Inside a side door of an outdoor generator set, this part carries the battery isolator switch and a small fuse box beside a flat steel upright, which has two M8 threads 60 mm apart, one above the other. From the point midway between them, the switch's axis lies level and 115 mm toward the door opening, and its mounting face 110 mm in toward the engine; the switch sits on the engine side of that face, with M6 threads 38 mm above and below its axis, while a 24 mm neck with a key 60 mm wide points back toward the door. The fuse box sits on the same face, 60 mm from the axis toward the upright, and takes M5 screws 42 mm above and below; a hand may press the key with 100 N, and we build 150 sets a year.

The switch has to stand off the upright both sideways and inward, so the bracket is a Z: a plate for the devices, a 110 mm leg and a 45 mm lip on the upright. One laser-cut sheet with two folds makes it.

A slot 25 mm wide runs from the switch's axis to the free edge. The 24 mm neck slides in sideways, so the wide key needn't pass through a hole. The plate is 110 mm tall, enough for the fuse box screws at 42 mm. It stops 25 mm short of the M8 bolts, so a socket reaches them from the engine side.

The key's push bends the lip most at its bolt holes, where 92 mm of width remain: 100 × 115 / (92 × 3² / 6) = 83 MPa. DC01 of 3 mm bears that, and it is thick enough to tap M5 for the fuse box. The part is powder coated, with the threads masked.

CAD program (CadQuery, mm):

```python
"""Isolator bracket. The origin is on the switch's axis, in the face toward the engine; x runs toward the steel upright, y down, z toward the door."""

import cadquery as cq

BEND_R = 4
POST_Y = 1790
UPRIGHT_Z0 = 100
ISOLATOR_Y, ISOLATOR_Z, ISOLATOR_STAND, ISOLATOR_BRACKET_T = 1675, 720, 110, 3

UPRIGHT_BRACKET_THREADS = [(0, ISOLATOR_Z + dz - UPRIGHT_Z0) for dz in (-30, 30)]
ISOLATOR_BOLTS = [(0, y) for y in (-38, 38)]
ISOLATOR_FEET = [(POST_Y - ISOLATOR_Y, z + UPRIGHT_Z0 - ISOLATOR_Z) for _, z in UPRIGHT_BRACKET_THREADS]
FUSE_BOX_AT = 60
FUSE_BOX_SCREWS = [(0, y) for y in (-42, 42)]
FUSE_BOX_THREADS = [(FUSE_BOX_AT, y) for _, y in FUSE_BOX_SCREWS]

t, r = ISOLATOR_BRACKET_T, BEND_R
back = r + t  # outer bend radius
wall = POST_Y - ISOLATOR_Y - 25  # outer face of the upright leg
top = ISOLATOR_STAND

# Base, upright leg and foot, as one bent sheet
part = (
    cq.Workplane("XZ")
    .moveTo(-45, 0)
    .lineTo(wall - back, 0)
    .tangentArcPoint((wall, back), relative=False)
    .lineTo(wall, top - back)
    .tangentArcPoint((wall + r, top - t), relative=False)
    .lineTo(wall + 45, top - t)
    .lineTo(wall + 45, top)
    .lineTo(wall + r, top)
    .tangentArcPoint((wall - t, top - back), relative=False)
    .lineTo(wall - t, back)
    .tangentArcPoint((wall - back, t), relative=False)
    .lineTo(-45, t)
    .close()
    .extrude(55, both=True)
)

# Open slot and holes in the base
part = (
    part.copyWorkplane(cq.Workplane("XY", origin=(0, 0, t)))
    .pushPoints([(0, 0)])
    .hole(25)
    .pushPoints([(-25, 0)])
    .rect(50, 25)
    .cutBlind(-t)
    .pushPoints(ISOLATOR_BOLTS)
    .hole(6.6)
    .pushPoints(FUSE_BOX_THREADS)
    .hole(5)
)

# Holes in the foot
part = (
    part.copyWorkplane(cq.Workplane("XY", origin=(0, 0, ISOLATOR_STAND)))
    .pushPoints(ISOLATOR_FEET)
    .hole(9)
)

result = part
```
